Cables rise through the middle of a robot's greased waist drive. This part gives them a dry way and turns with the upper body, ±180° at up to 24 rpm. Depths count down from its seat in that body.

- Seat: a 64 mm recess with two M4 threads on a 50 mm circle. Grease stands below it, and none may pass.
- On the way down it runs free through bores of 43, 37 and 36 mm.
- A lip seal for a 35 mm shaft stands in the fixed deck from 150 to 155 mm. The deck's underside is at 164 mm.
- Inside: a 20 mm bundle of five cables, and plugs of 14 x 10 mm, with a plastic bell mouth pressed into the lower end.
- 200 needed yearly.

The lip seal fixes the outside at 35 mm, which also clears the tightest running bore, 36 mm, by 0.5 mm. A 30 mm bore leaves a 2.5 mm wall and room for the bundle and a bell mouth.

A seal's lip would wear soft aluminium, so the tube is C45 steel, turned from hollow bar against the tailstock and blackened. Before blackening, the seal's track, from 145 to 158 mm down, is plunge-ground to Ra 0.2 to 0.8 µm: the fine spiral that turning leaves would wear the lip and let grease creep past it. The tube is 162 mm long and passes right through the seal. A taper over the last 4 mm opens the lip at assembly.

At the top, a flange 6 mm thick centres the tube in its recess. A groove 2.7 mm wide in its rim takes an O-ring of 2 mm cord, which keeps the grease below. Two 4.5 mm holes take the screws. They stand in grease, so there is flat room round them for bonded seals under the heads. The bore's upper edge is chamfered where the cables leave.

CAD program (FreeCAD, mm):

```python
"""Cable tube."""

import math
import FreeCAD as App
import Part
from FreeCAD import Vector

CLEARANCE = {3: 3.4, 4: 4.5, 5: 5.5, 6: 6.6, 8: 9, 10: 11, 12: 13.5}
LEAD_IN = 0.5  # chamfer on every seat and spigot
SLIP = 0.08
GROOVE_W = 2.7
GROOVE_D = 1.6


def circle(pcd, count, start=0):
    turns = [math.radians(start + 360 * k / count) for k in range(count)]
    return [(pcd / 2 * math.cos(t), pcd / 2 * math.sin(t)) for t in turns]


CABLE_TUBE_D = 35
CABLE_TUBE_BORE = 30
CABLE_TUBE_FLANGE = 64
CABLE_TUBE_FLANGE_T = 6
CABLE_TUBE_L = 162
CABLE_TUBE_SPOTS = circle(50, 2)
SEAL_LEAD_IN = (3, 4)  # DIN 3760: off the shaft's diameter, length


def turn(profile):
    """Revolves an outline of (diameter, z) about the Z axis."""
    points = [Vector(d / 2, 0, z) for d, z in profile]
    outline = Part.Face(Part.makePolygon(points + points[:1]))
    return outline.revolve(Vector(0, 0, 0), Vector(0, 0, 1), 360)


def drill(shape, spots, d, depth, above=2):
    tools = [Part.makeCylinder(d / 2, depth + 2 * above, Vector(x, y, -depth - above)) for x, y in spots]
    return shape.cut(tools)


def ring_groove(d, z, fit=SLIP):
    """The groove of an O-ring in a spigot of diameter d, as points of its outline with z rising."""
    return [(d - fit, z - GROOVE_W / 2), (d - 2 * GROOVE_D, z - GROOVE_W / 2), (d - 2 * GROOVE_D, z + GROOVE_W / 2), (d - fit, z + GROOVE_W / 2)]


flange, foot = CABLE_TUBE_FLANGE - SLIP, -CABLE_TUBE_L
tube = turn([(CABLE_TUBE_BORE, foot), (CABLE_TUBE_D - SEAL_LEAD_IN[0], foot), (CABLE_TUBE_D, foot + SEAL_LEAD_IN[1]), (CABLE_TUBE_D, -CABLE_TUBE_FLANGE_T), (flange, -CABLE_TUBE_FLANGE_T),
             *ring_groove(CABLE_TUBE_FLANGE, -CABLE_TUBE_FLANGE_T / 2), (flange, -LEAD_IN), (flange - 2 * LEAD_IN, 0), (CABLE_TUBE_BORE + 2, 0), (CABLE_TUBE_BORE, -1)])
tube = drill(tube, CABLE_TUBE_SPOTS, CLEARANCE[4], CABLE_TUBE_FLANGE_T)

result = tube
Part.show(result)
```
